Five hundred a year are needed of this roof for a small quadcopter's frame, which carries the battery on top and a video board below. With x forward from the frame's centre, it rests on four posts with M2 threads at (20, ±10) and (-34, ±8.2) mm. Two upright plates, 1.5 mm thick and centred on y ±9, reach up into it with tabs from x 25.6 to 31.1 and from x 35.4 forward. The board hangs from M2 screws on a 20 mm square about the centre, and a 10 mm strap goes round roof and battery there. Propellers of 50.8 mm turn about x ±27.5, y ±40.6 and need 2.5 mm of air. A hard landing presses the battery down with 21 N near the centre. Mass and price should be low.

The propellers limit the width: their tips come to 15.2 mm from the centreline. The plate is 12.3 mm wide to each side there and keeps 2.9 mm clear.

It is 1.5 mm phenolic laminate, drilled and routed in one set-up. The worst section is at the middle, where a 5 mm slot leaves 11.8 mm of width. With 21 N there and only the posts as supports, the moment is 21 x 20.6 x 33.4 / 54 = 268 N·mm. Over 4.4 mm³ that gives 60 MPa, about half of what the laminate bears.

Four lugs stand out to carry the board's screws. The edge between them is straight for 7.7 mm and then runs out at 45 degrees, so the strap centres itself in this waist. Six chevron windows save mass where the moment is smaller.

The rear tab slots are 0.03 mm shorter than their tabs, so they press on. The front ones are open to the nose.

The part in build123d (millimetres):

```python
"""Top plate."""

from math import cos, radians, sin, sqrt
from build123d import *

TOP_T = 1.5
SIDE_T = 1.5
M2_HOLE = 2.2
BOARD_SQUARE = 20
FRONT_POST, REAR_POST = (20, 10), (-34, 8.2)
POSTS = [(x, side * y) for x, y in (FRONT_POST, REAR_POST) for side in (1, -1)]
CAMERA_W = 14
CUSHION_T = 1.25
SIDE_Y = CAMERA_W / 2 + CUSHION_T + SIDE_T / 2
TAB_X0 = 25.6
TAB_X1 = 31.1
NOSE_TAB_X = 35.4
SLOT_W = SIDE_T + 0.02  # gauged with the side plates' sheet
TAB_PRESS = 0.03  # the rear tabs are so much longer than their slots: they push in by thumb and stand by themselves
RELIEF_R, DOG_BONE_ANGLE = 0.55, 20  # in the slots' corners
NOSE_X = 37.5
NOSE = [(NOSE_X, 12.2, 1.4), (NOSE_X, 7.2, 0.8), (33, 4.2, 7)]
LUG_X, LUG_R = BOARD_SQUARE / 2, 2.3
LUG_CREST = LUG_X + LUG_R * sqrt(2)
TOP_RIM = [(-33.8, 3.2, 6), (-37.7, 7, 1.2), (-36.2, 11.1, 1.6), (-13.6, 9.6, 3), (-LUG_X, LUG_CREST, LUG_R), (-5.1, 8.4, 3),
           (5.1, 8.4, 3), (LUG_X, LUG_CREST, LUG_R), (12.6, 10.7, 2), (16.5, 10.8, 3), (19.4, 13, 3), (23, 12.3, 5)]
CHEVRONS = [  # x of the rear edge, x of the front edge, sweep of the tips, half span
    (-29.3, -24.8, -2.7, 5.6), (-22.2, -18.8, -2.5, 5.1), (-16.4, -13, -2.3, 4.6),
    (13, 15.3, 2.3, 4.6), (18.2, 20.6, 2.5, 5), (23.8, 26.6, 2.7, 5.3),
]
CHEVRON_R, CHEVRON_TIP_R = 4, 0.6
TOP_SLOT = (17.5, 5)
PAD_X = -0.6


def outline(corners):
    """A face through corners (x, y, radius)."""
    with BuildSketch(mode=Mode.PRIVATE) as shape:
        with BuildLine():
            Polyline([corner[:2] for corner in corners], close=True)
        make_face()
        for x, y, radius in corners:
            if radius:
                fillet(shape.vertices().sort_by_distance((x, y, 0))[0], radius)
    face = shape.face()
    return face if face.normal_at().Z > 0 else -face


def both_sides(corners):
    """The corners of the left half, followed by their mirror images."""
    return corners + [(x, -y, radius) for x, y, radius in reversed(corners) if y]


def top_rim():
    return outline(both_sides(TOP_RIM + NOSE))


def tab_slots():
    """For each side plate a closed slot, and one that is open to the nose. Dog-bones let the tabs bear on flat ends."""
    rear, front, nose = TAB_X0 + TAB_PRESS / 2, TAB_X1 - TAB_PRESS / 2, NOSE_TAB_X - TAB_PRESS
    along, across = RELIEF_R * cos(radians(DOG_BONE_ANGLE)), SLOT_W / 2 - RELIEF_R * sin(radians(DOG_BONE_ANGLE))
    with BuildSketch(mode=Mode.PRIVATE) as slots:
        with Locations([(0, side * SIDE_Y) for side in (1, -1)]):
            with Locations(((rear + front) / 2, 0)):
                Rectangle(front - rear, SLOT_W)
            with Locations((nose, 0)):
                Rectangle(2 * (NOSE_X - nose), SLOT_W, align=(Align.MIN, Align.CENTER))
            with Locations([(x, y) for x in (rear + along, front - along, nose + along) for y in (across, -across)]):
                Circle(RELIEF_R)
    return slots.faces()


def top_windows():
    with BuildSketch(mode=Mode.PRIVATE) as windows:
        for rear, front, sweep, span in CHEVRONS:
            half = [(rear, 0, CHEVRON_R), (rear + sweep, span, CHEVRON_TIP_R), (front + sweep, span, CHEVRON_TIP_R), (front, 0, CHEVRON_R)]
            add(outline(both_sides(half)))
        with Locations((PAD_X, 0)):
            SlotOverall(*TOP_SLOT)
    return windows.faces()


with BuildPart() as plate:
    with BuildSketch():
        add(top_rim())
        add(top_windows(), mode=Mode.SUBTRACT)
        add(tab_slots(), mode=Mode.SUBTRACT)
    extrude(amount=TOP_T)
    with GridLocations(BOARD_SQUARE, BOARD_SQUARE, 2, 2):
        Hole(M2_HOLE / 2)
    with Locations(POSTS):
        Hole(M2_HOLE / 2)

result = plate.part
```
